- Job: shell of a child's wrist-driven artificial hand. It holds the wearer's palm, carries five digits and leads their closing cords.
- Datum: centre of the wrist axis; x to the thumb, y to the elbow, z up. The underside is at z −8.
- Wearer's palm: 50 wide, 19 thick, full thickness for 35 mm ahead of the axis; 2 mm padding above it.
- Forearm cuff: arms of radius 7.2, outer faces at x ±25.7, on 6 mm pins. Pin caps start at x ±31.3.
- Finger axes, z −2: x 21 and 7 at y −77.5; x −7 at y −73.5; x −21 at y −67.5. Finger tongues 5.4 wide, radius 5; pins 4.8.
- Thumb axis: x 40.5, y −30.5, z −2, turned 50°; opens 53° below level.
- Cords: five strands, 0.9 thick, to anchors on the cuff, x −8.5 to 6.1. In the cuff's own frame they are 14 behind and 21.5 above the axis; with the wrist extended by 35° that is y −0.9, z 25.6.
- Each finger is opened by an elastic band.
- Loads: 25 N a strand; 57 N on each strand of a pair (index and middle, or ring and little) if only that pair is blocked; 140 N on the thumb's alone.
- 100 a year; rain, 40 °C.

Everything meets in this piece, and at 100 a year a mould is out of the question, so I print it in PLA, dome upward on its floor.

The room is 21.8 mm high, which leaves 19.8 under the padding. Its ceiling is level for 27 mm and slopes at 37° beside that, so only the level part needs support. The floor is 2.4 mm thick, with a lattice of slots for air.

Each tongue runs in a 6 mm slot. A bridge over the slot stops the finger when straight and carries the hook for its band. The fingers' pins push in from the sides into keyed seats, and windows below reach their ends.

The cords run in 2 mm tunnels in the roof, open for a short slit behind each digit. Their mouths stand 4 mm apart and end in rising bends of R5, so that the cords leave smoothly.

Two 5 mm ears take the wrist pins.

The part in build123d (millimetres):

```python
"""Palm. The origin lies on the underside, 8 below the wrist axis, so z here is 8 more than in the brief."""

import functools
import math
from build123d import *

ROLL, PITCH, LIFT = -41.1, -1.24, 23
WRIST_PRESET = 35
FINGERS = ("index", "middle", "ring", "little")
WRIST_Z = 8
KNUCKLE_Z = 6
FINGER_PITCH = 14
KNUCKLE_X = {name: (1.5 - k) * FINGER_PITCH for k, name in enumerate(FINGERS)}
KNUCKLE_Y = {"index": -77.5, "middle": -77.5, "ring": -73.5, "little": -67.5}
THUMB_X, THUMB_Y = 40.5, -30.5
THUMB_SPLAY = 50  # from the forearm toward the side
THUMB_DROP = 53  # below the palm's plane when open
PUSH, PLAY, GAP = 0.2, 0.3, 0.4  # fits: a pin in its seat, faces that slide, a running bore
CHEEK_R = 6
REAR_TONGUE_R = 5
TONGUE_ROOM = 0.6
NOSE_SLOPE = 35
KNUCKLE_SLOT = 6
BRIDGE_BACK = 6.4
SLOT_BACK = 9.5
SLOT_TOP = 3.5
HOOK_W, HOOK_H, HOOK_LIP = 3, 2.1, 0.6
BAND_H = 1
KNUCKLE_SEAT = 7.2
PALM_HOOK = (0.5, 5.5)
HOOK_ROOM = 1.8
FINGER_PIN = dict(d=4.8, neck=4.2, flats=4, head=(6.2, 1.3), split=7.4, prong=0.9, barb=0.9, waist=1.8)
SLIM_PIN = {**FINGER_PIN, "flats": 3.4}  # leaves 2.4 of the little finger's knuckle where the ring finger's pin passes it
PIN_END_PLAY = 0.15
WRIST_PIN = dict(d=6, neck=5.2, flats=4.7, head=(9, 1.4), split=10.2, barb=1.4)
RIM = -8
DOME_ROWS = [(RIM, -30.6, 1, 30.6, 29.6, (3.1, 3), 0), (-18, -31.4, 2, 31.8, 29.4, (3.1, 3), 0), (-28, -32, 4, 33, 29.2, (3.1, 3.2), 0),
             (-38, -32.4, 6, 33.6, 29, (3, 3.3), 2), (-47, -32.2, 8, 33.4, 28.3, (2.8, 3), 5), (-55, -30.8, 8, 32.4, 25.7, (2.7, 3.1), 8),
             (-63, -28.8, 7, 30.4, 20.9, (3.2, 3.9), 11), (-71, -27.8, 4, 28.4, 15.8, (6, 6), 12), (-79, -27.6, 1, 28, 13.6, (9, 9), 12), (-87, -27.6, 0, 28, 13.2, (9, 9), 12)]
EAR_IN, EAR_OUT, EAR_TOP = 26, 31, 19
ROOM_TOP, ROOM_CROWN, ROOM_SLOPE = 24.2, (-12, 15), 37
ROOM_ROWS = [(RIM + 1, EAR_IN, ROOM_TOP, ROOM_CROWN, 6, 3, 0), (-34, 27.5, ROOM_TOP, ROOM_CROWN, 6, 3, 0),
             (-42, 26.5, ROOM_TOP, (-7.5, ROOM_CROWN[1]), 6, 3, 11), (-60.5, 23.6, 9.6, (-19, 19), 3, 2, 13)]
FLOOR, FLOOR_EDGE = 2.4, -10
LATTICE, LATTICE_PITCH, LATTICE_SLOT, LATTICE_START = (8, 7), 6, (5.4, 1.7), -17.5
KNUCKLE_SIDE = 27.5  # the faces of the outer pin heads
FACET_Y = -73.5  # the flat round the long pin's head ends here
PIN_STOP = 0.7  # the split ends stop this far short of the middle of a wall
BOSS_W, BOSS_TOP, BOSS_ROOT = 16.4, 13, 23
THUMB_SLOT_BACK, THUMB_SLOT_TOP = 7, 5
TUNNEL = 2
SLIT = 1.7
SLIT_START = 0.1
TUNNELS = {"thumb": [(25.5, -34), (15, -23)], "index": [(20, -60.5), (11, -35)], "middle": [(5.6, -61), (2.2, -35)],
           "ring": [(-8, -55.5), (-5.4, -32)], "little": [(-20.4, -50), (-11.5, -30)]}
TUNNEL_DEPTH = (2.2, 2.6)  # of its axis under the skin, at the slit and toward the rim
MOUTH_PITCH, MOUTH_Z, MOUTH_RISE, BEND_R = 4, 26.1, 42, 5
MOUTH_X = {name: (2 - k) * MOUTH_PITCH for k, name in enumerate(TUNNELS)}
SHAFT_LEAD, SHAFT_RISE = (8.3, 6.2), 65  # where and how steeply a finger's tunnel starts, behind its knuckle
RISER_Y, RISER_Z, RISER_BEND = 12, (-2.6, 2.5), 70  # the thumb's tunnel rises behind its axis, from a bend that points to the segment
CUFF_TOP = 16
BOX_Y = (24, 52)
TENSION_PIN = 4.8
TENSION_PITCH = 6.1
TENSION_OUT = 10
TENSION_Z = CUFF_TOP + 5.5
TENSION_X = {pair: k * TENSION_PITCH for pair, k in (("thumb", 1), ("index and middle", 0), ("ring and little", -1))}
ANCHORS = {"thumb": ("thumb", 0), "index": ("index and middle", 1), "middle": ("index and middle", -1), "ring": ("ring and little", 1), "little": ("ring and little", -1)}
STRAND_X = {name: TENSION_X[pair] + side * TENSION_PIN / 2 for name, (pair, side) in ANCHORS.items()}
TENSION_Y = BOX_Y[0] - TENSION_OUT
EYE_Y = 3
HAND = Pos(0, 0, LIFT) * Rot(PITCH, 0, 0) * Rot(0, ROLL, 0)
CUFF = HAND * Pos(0, 0, WRIST_Z) * Rot(WRIST_PRESET, 0, 0)
BOSS = Pos(THUMB_X, THUMB_Y, KNUCKLE_Z) * Rot(0, 0, 180 - THUMB_SPLAY)
SOCKET = {**{name: Pos(KNUCKLE_X[name], KNUCKLE_Y[name], KNUCKLE_Z) for name in FINGERS}, "thumb": BOSS * Rot(THUMB_DROP, 0, 0)}


def polar(r, angle):
    return r * math.cos(math.radians(angle)), r * math.sin(math.radians(angle))


def full(angle, n):
    """A point of the unit superellipse: n = 2 is a circle, 7 nearly a square."""
    c, s = polar(1, angle)
    return polar((abs(c) ** n + abs(s) ** n) ** (-1 / n), angle)


def arch(y, x0, crest, x1, height, n, skew):
    """A section of the dome."""
    points = [(crest + (x1 - crest if c > 0 else crest - x0) * c, 0, height * s) for c, s in (full(15 * k, n[k < 6]) for k in range(13))]
    top = Edge.make_spline([Vector(p) for p in points], parameters=[k + 0.3 * max(k - 6, 0) for k in range(13)])
    return Pos(0, y, 0) * Rot(0, 0, -skew) * Face(Wire([top, Edge.make_line(points[-1], points[0])]))


def rounded(y, width, bottom, top, upper, lower=0, skew=0):
    """A rectangular section with its upper corners, and perhaps its lower ones, rounded."""
    with BuildSketch() as section:
        with Locations((0, (bottom + top) / 2)):
            Rectangle(width, top - bottom)
        fillet(section.vertices().group_by(Axis.Y)[-1], upper)
        if lower:
            fillet(section.vertices().group_by(Axis.Y)[0], lower)
    return Pos(0, y, 0) * Rot(0, 0, -skew) * (Plane.XZ * section.face())


def block(x, y, z):
    """A box between the given pairs of coordinates."""
    return Solid.make_box(*(abs(b - a) for a, b in (x, y, z)), Plane((min(x), min(y), min(z))))


def tab(start, end, width, z):
    """A level strip along y, square at its start and round at its end."""
    r = math.copysign(width / 2, end - start)
    a, b, c, d = (r, start, z), (r, end - r, z), (-r, end - r, z), (-r, start, z)
    return Face(Wire([Edge.make_line(a, b), Edge.make_three_point_arc(b, (0, end, z), c), Edge.make_line(c, d), Edge.make_line(d, a)]))


def hook(span, seat, root):
    """A post for a band. Its lip keeps the band on."""
    stop, end = span
    lip = tab(stop, end + math.copysign(HOOK_LIP, end - stop), HOOK_W, seat + BAND_H + HOOK_LIP)
    with BuildPart() as post:
        extrude(tab(stop, end, HOOK_W, seat - root), root + BAND_H, dir=(0, 0, 1))
        loft([tab(stop, end, HOOK_W, seat + BAND_H), lip], ruled=True)
        extrude(lip, HOOK_H - BAND_H - HOOK_LIP, dir=(0, 0, 1))
    return post.part


def band_groove(span, seat, width, lean=0):
    """The room round a hook."""
    stop, end = span
    way = math.copysign(1, end - stop)
    return Solid.extrude(tab(stop - 3 * way, end + HOOK_ROOM * way, width, seat), (0, *polar(12, 90 - lean)))


def nose(r):
    """The side outline of a knuckle: round in front, rising toward the dome."""
    touch = polar(r, 90 + NOSE_SLOPE)
    far = Vector(touch) + Vector(polar(45, NOSE_SLOPE))
    with BuildSketch() as outline:
        with BuildLine():
            ThreePointArc(touch, (-r, 0), (0, -r))
            Polyline((0, -r), (0, -r - 3), (far.X, -r - 3), far, touch)
        make_face()
    return outline.face()


def pin_seat(length, pin=FINGER_PIN, lead=3, tail=3):
    """The seat of a snap pin whose head lies at x = 0 and which points to -x: keyed recess, flatted bore, a land for the barb, and its counterbore."""
    width, (head, recess), counterbore = pin["flats"] + PUSH, pin["head"], pin["d"] / 2 + PLAY
    with BuildPart() as seat:
        with BuildSketch(Plane.YZ.offset(lead)):
            RectangleRounded(width, head + PUSH, 0.3)
        extrude(amount=-lead - recess)
        with BuildSketch(Plane.YZ.offset(-recess)):
            Circle((pin["d"] + PUSH) / 2)
            Rectangle(width, head, mode=Mode.INTERSECT)
        extrude(amount=recess - length + (pin["barb"] + pin["waist"] - PLAY if tail else 0))
        if tail:
            with BuildSketch(Plane.YZ.offset(-length)):
                Circle((pin["neck"] + PUSH) / 2)
                Rectangle(width, head, mode=Mode.INTERSECT)
            extrude(amount=pin["barb"] + pin["waist"])
            with BuildSketch(Plane.YZ.offset(-length - tail)):
                Circle(counterbore)
                if tail == PIN_STOP:
                    Rectangle(width, head, mode=Mode.INTERSECT)
            extrude(amount=tail + pin["barb"] + PIN_END_PLAY)
    return seat.part


TURNED, BARB_DOWN = Rot(0, 0, 180), Rot(180, 0, 0)
LONG_PIN = KNUCKLE_SIDE - PIN_STOP
SHORT_PIN = LONG_PIN - FINGER_PITCH
THUMB_PIN = BOSS_W - 1
LONG_PIN_AT = Pos(KNUCKLE_SIDE, KNUCKLE_Y["index"], KNUCKLE_Z) * BARB_DOWN
RING_PIN_AT = Pos(FINGER_PITCH - KNUCKLE_SIDE, KNUCKLE_Y["ring"], KNUCKLE_Z) * TURNED * BARB_DOWN
LITTLE_PIN_AT = Pos(-KNUCKLE_SIDE, KNUCKLE_Y["little"], KNUCKLE_Z) * TURNED * BARB_DOWN
THUMB_PIN_AT = BOSS * TURNED * Pos(THUMB_PIN / 2, 0, 0) * BARB_DOWN


@functools.cache
def dome():
    return Solid.make_loft([arch(*row).outer_wire() for row in DOME_ROWS])


@functools.cache
def on_dome(x, y):
    """The point of the dome's skin over x, y, and its outward normal."""
    spot, normal = dome().faces().sort_by(SortBy.AREA)[-1].find_intersection_points(Axis((x, y, 60), (0, 0, -1)))[0]
    return spot, normal * math.copysign(1, normal.Z)


def level(run):
    return Vector(run.X, run.Y).normalized()


def bend(start, heading, toward, angle):
    """An arc of a tunnel's axis, which leaves start along heading and turns by the angle."""
    centre = start + toward * BEND_R
    return Edge.make_three_point_arc(*(centre - toward * c + heading * s for c, s in (polar(BEND_R, angle * k / 2) for k in range(3))))


@functools.cache
def tunnel(name):
    """The axis of a cord's way through the palm, in edges that are tangent to each other: the thumb's riser, an arc under the open slit, the run in the roof, and the mouth."""
    up, (entry, midway) = Vector(0, 0, 1), TUNNELS[name]
    mouth = Vector(MOUTH_X[name], RIM, MOUTH_Z)
    eye = (HAND.inverse() * CUFF * Pos(STRAND_X[name], TENSION_Y + EYE_Y, TENSION_Z)).position
    heading = level(eye - mouth)
    last = mouth - heading * polar(BEND_R - TUNNEL / 2, MOUTH_RISE)[1]
    plan, points = Edge.make_three_point_arc(entry, midway, (last.X, last.Y)), []
    for t in (0, 0.35, 0.7):
        spot, normal = on_dome((plan @ t).X, (plan @ t).Y)
        points.append(spot - normal * between((0, 1), TUNNEL_DEPTH, t))
    if name == "thumb":
        foot, first = ((BOSS * Pos(0, RISER_Y, z)).position for z in RISER_Z)
        lead, rising = [bend(foot, -up, -BOSS.y_axis.direction, RISER_BEND).reversed(reconstruct=True), Edge.make_line(foot, first)], up
    else:
        first = (SOCKET[name] * Pos(0, *SHAFT_LEAD)).position
        lead, rising = [], level(points[0] - first) + up * math.tan(math.radians(SHAFT_RISE))
    arc = Edge.make_tangent_arc(first, rising, points[0])
    return [*lead, arc, Edge.make_spline([*points, last], [arc % 1, heading]), bend(last, heading, up, MOUTH_RISE + 15)]


def cord_way(name):
    """A tunnel, and the slit through which it is open to the back."""
    arc, path = tunnel(name)[-3], Wire(tunnel(name))
    floor, above = arc.trim(SLIT_START, 1), Vector(0, 0, EAR_TOP)
    with BuildPart() as room:
        add(Solid.sweep(Face(Wire.make_circle(TUNNEL / 2, Plane(path @ 0, z_dir=path % 0))), path))
        outline = Wire.make_polygon([floor @ 1, floor @ 1 + above, floor @ 0 + above, floor @ 0], close=False)
        extrude(Face(Wire([floor, *outline.edges()])), SLIT / 2, both=True)
    return room.part


def knuckle_slot(drop=0, back=BRIDGE_BACK, top=SLOT_TOP):
    """The room for a segment's tongue under the hook's bridge, whose front face stops the knuckle when straight."""
    with BuildPart() as room:
        with BuildSketch(Plane.YZ):
            Circle(REAR_TONGUE_R + TONGUE_ROOM)
            Polygon((-14, -9), (back, -9), (back, top), (0, top), (0, 1), (-14, 1), align=None)
            with Locations(Rot(0, 0, drop)):
                Polygon((-14, 0), (PALM_HOOK[0], 0), (PALM_HOOK[0], 16), (-14, 16), align=None)
        extrude(amount=KNUCKLE_SLOT / 2, both=True)
        add(Rot(drop, 0, 0) * band_groove(PALM_HOOK, KNUCKLE_SEAT, KNUCKLE_SLOT, drop))
    return room.part


def cord_shaft():
    """Behind a finger's hook, where its cord rises from the tongue to the tunnel."""
    with BuildPart() as shaft:
        with BuildSketch():
            side = [(KNUCKLE_SLOT / 2, BRIDGE_BACK), (KNUCKLE_SLOT / 2, BRIDGE_BACK + 1.4), (TUNNEL / 2 + 0.4, SLOT_BACK), (TUNNEL / 2 + 0.4, SLOT_BACK + 0.6)]
            Polygon(*side, *[(-x, y) for x, y in reversed(side)], align=None)
        extrude(amount=20, both=True)
    return shaft.part


def thumb_boss():
    with BuildPart() as boss:
        with BuildSketch(Plane.YZ) as side:
            Polygon((-CHEEK_R, -CHEEK_R), (BOSS_ROOT, -CHEEK_R), (BOSS_ROOT, BOSS_TOP + 0.2), (-CHEEK_R, BOSS_TOP + 0.2), align=None)
            fillet(side.vertices().sort_by_distance((-CHEEK_R, BOSS_TOP, 0))[0], 6.5)
            fillet(side.vertices().sort_by_distance((-CHEEK_R, -CHEEK_R, 0))[0], CHEEK_R)
        extrude(amount=BOSS_W / 2, both=True)
        chamfer([e for k in (0, -1) for e in boss.edges().group_by(Axis.X)[k] if e.center().Y < BOSS_ROOT - 1], 1)
        extrude(rounded(0, BOSS_W, -CHEEK_R - 1, BOSS_TOP, 7), BOSS_ROOT, both=True, mode=Mode.INTERSECT)
    return boss.part


def wrist_ear():
    with BuildPart() as ear:
        with BuildSketch(Plane.YZ.offset(EAR_IN)):
            with BuildLine():
                touch = Vector(0, WRIST_Z) + Vector(polar(WRIST_Z, 70))
                ThreePointArc((0, 0), (WRIST_Z, WRIST_Z), touch)
                Polyline(touch, (RIM, EAR_TOP), (RIM, 0), (0, 0))
            make_face()
        extrude(amount=EAR_OUT - EAR_IN)
        ends = [(RIM, EAR_OUT, EAR_TOP), (RIM - 16, EAR_OUT - 2, EAR_TOP - 4)]
        loft([Face(Wire.make_polygon([(EAR_IN, y, 0), (x, y, 0), (x, y, z), (EAR_IN, y, z)])) for y, x, z in ends], ruled=True)
        chamfer([e for e in ear.edges() if e.center().X > EAR_IN + 3 and e.center().Z > 1 and abs(e.tangent_at(0).Z) < 0.99], 0.8)
    return ear.part


def vault(y, half, top, crown, shoulder, haunch, skew):
    """A section of the room for the wearer's palm"""
    fall = math.tan(math.radians(ROOM_SLOPE))
    eaves = [(x, top - abs(x - corner) * fall) for x, corner in zip((-half, half), crown)]
    with BuildSketch() as section:
        Polygon((-half, FLOOR), (half, FLOOR), eaves[1], (crown[1], top), (crown[0], top), eaves[0], align=None)
        fillet([section.vertices().sort_by_distance((*corner, 0))[0] for corner in eaves], shoulder)
        fillet(section.vertices().group_by(Axis.Y)[0], haunch)
    return Pos(0, y, 0) * Rot(0, 0, -skew) * (Plane.XZ * section.face())


def between(span, values, y):
    return values[0] + (values[1] - values[0]) * (y - span[0]) / (span[1] - span[0])


with BuildPart() as palm:
    add(dome())
    add(BOSS * thumb_boss())
    fillet([edge for edge in palm.edges(Select.NEW) if edge.center().Z > 1], 1.2)
    # Stepped knuckles
    for name, x0, x1 in (("middle", 0, 3 * FINGER_PITCH), ("ring", -FINGER_PITCH, 0), ("little", -3 * FINGER_PITCH, -FINGER_PITCH)):
        with BuildSketch(Plane.YZ.offset(x0).shift_origin((x0, KNUCKLE_Y[name], KNUCKLE_Z))):
            Polygon((-30, -7), (25, -7), (25, 40), (-30, 40), align=None)
            add(nose(CHEEK_R), mode=Mode.SUBTRACT)
        extrude(amount=x1 - x0, mode=Mode.SUBTRACT)
    # The little finger's knuckle is flatted where the ring finger's pin comes in past it
    passing = KNUCKLE_Y["ring"] + (SLIM_PIN["flats"] + PUSH) / 2
    add(block((-3 * FINGER_PITCH, -FINGER_PITCH), (passing - CHEEK_R, passing), (0, EAR_TOP)), mode=Mode.SUBTRACT)
    # Flat beside the index knuckle, with a bevelled step behind it
    with BuildSketch():
        Polygon((KNUCKLE_SIDE, FACET_Y), (KNUCKLE_SIDE, FACET_Y - 15), (KNUCKLE_SIDE + 5, FACET_Y - 15), (KNUCKLE_SIDE + 5, FACET_Y + 5), align=None)
    extrude(amount=EAR_TOP, mode=Mode.SUBTRACT)
    add([wrist_ear(), wrist_ear().mirror(Plane.YZ)])
    # Room for the wearer's palm, over a lattice floor whose solid margins are haunched into the walls
    loft([vault(*row) for row in ROOM_ROWS], ruled=True, mode=Mode.SUBTRACT)
    # The floor's rear edge is bevelled where the heel of the hand bears on it
    with BuildSketch(Plane.YZ):
        Polygon((FLOOR_EDGE, -1), (0, -1), (0, WRIST_Z), (FLOOR_EDGE, WRIST_Z), align=None)
        Polygon((FLOOR_EDGE, FLOOR - 0.6), (FLOOR_EDGE, WRIST_Z), (FLOOR_EDGE - 6, WRIST_Z), align=None)
    extrude(amount=EAR_IN, both=True, mode=Mode.SUBTRACT)
    # Knuckle slots and hooks
    add([SOCKET[name] * knuckle_slot() for name in FINGERS] + [BOSS * knuckle_slot(THUMB_DROP, THUMB_SLOT_BACK, THUMB_SLOT_TOP)], mode=Mode.SUBTRACT)
    add([SOCKET[name] * cord_shaft() for name in FINGERS], mode=Mode.SUBTRACT)
    add(SOCKET["little"] * Pos(-2, 0, 0) * band_groove(PALM_HOOK, KNUCKLE_SEAT, KNUCKLE_SLOT + 1), mode=Mode.SUBTRACT)  # open to the side, where the dome falls away
    add([place * hook(PALM_HOOK, KNUCKLE_SEAT, 1) for place in SOCKET.values()])
    # Pin seats
    add(LONG_PIN_AT * pin_seat(LONG_PIN, tail=PIN_STOP), mode=Mode.SUBTRACT)
    add(RING_PIN_AT * pin_seat(SHORT_PIN, SLIM_PIN, lead=FINGER_PITCH + 3, tail=PIN_STOP), mode=Mode.SUBTRACT)
    add(LITTLE_PIN_AT * pin_seat(SHORT_PIN, SLIM_PIN, tail=PIN_STOP), mode=Mode.SUBTRACT)
    add(THUMB_PIN_AT * pin_seat(THUMB_PIN, tail=3.2), mode=Mode.SUBTRACT)
    with Locations((0, 0, WRIST_Z)):
        Cylinder((WRIST_PIN["d"] + GAP) / 2, 3 * EAR_OUT, rotation=(0, 90, 0), mode=Mode.SUBTRACT)
    chamfer([e for e in palm.edges().filter_by(GeomType.CIRCLE) if abs(2 * e.radius - WRIST_PIN["d"] - GAP) < 0.01], 0.4)
    # Windows from below, through which a nail presses a barb in to free its pin
    with BuildSketch():
        with Locations([(x, KNUCKLE_Y[name]) for x, name in ((0.9, "middle"), (-0.9, "ring"), (-FINGER_PITCH - 0.9, "little"))]):
            Rectangle(1.8, 2.4)
    extrude(amount=KNUCKLE_Z, mode=Mode.SUBTRACT)
    # Cord tunnels
    add([cord_way(name) for name in TUNNELS], mode=Mode.SUBTRACT)
    # Lattice in the floor
    front, *_, skew = ROOM_ROWS[-1]
    columns, rows = LATTICE
    spots = [((i - (columns - 1) / 2) * LATTICE_PITCH, LATTICE_START - j * LATTICE_PITCH, 90 * ((i + j + 1) % 2)) for i in range(columns) for j in range(rows)]
    with BuildSketch():
        with Locations([Pos(x, y) * Rot(0, 0, turn) for x, y, turn in spots if y - 4 > front - x * math.tan(math.radians(skew))]):
            Rectangle(*LATTICE_SLOT)
    extrude(amount=2 * FLOOR, mode=Mode.SUBTRACT)

result = palm.part
```
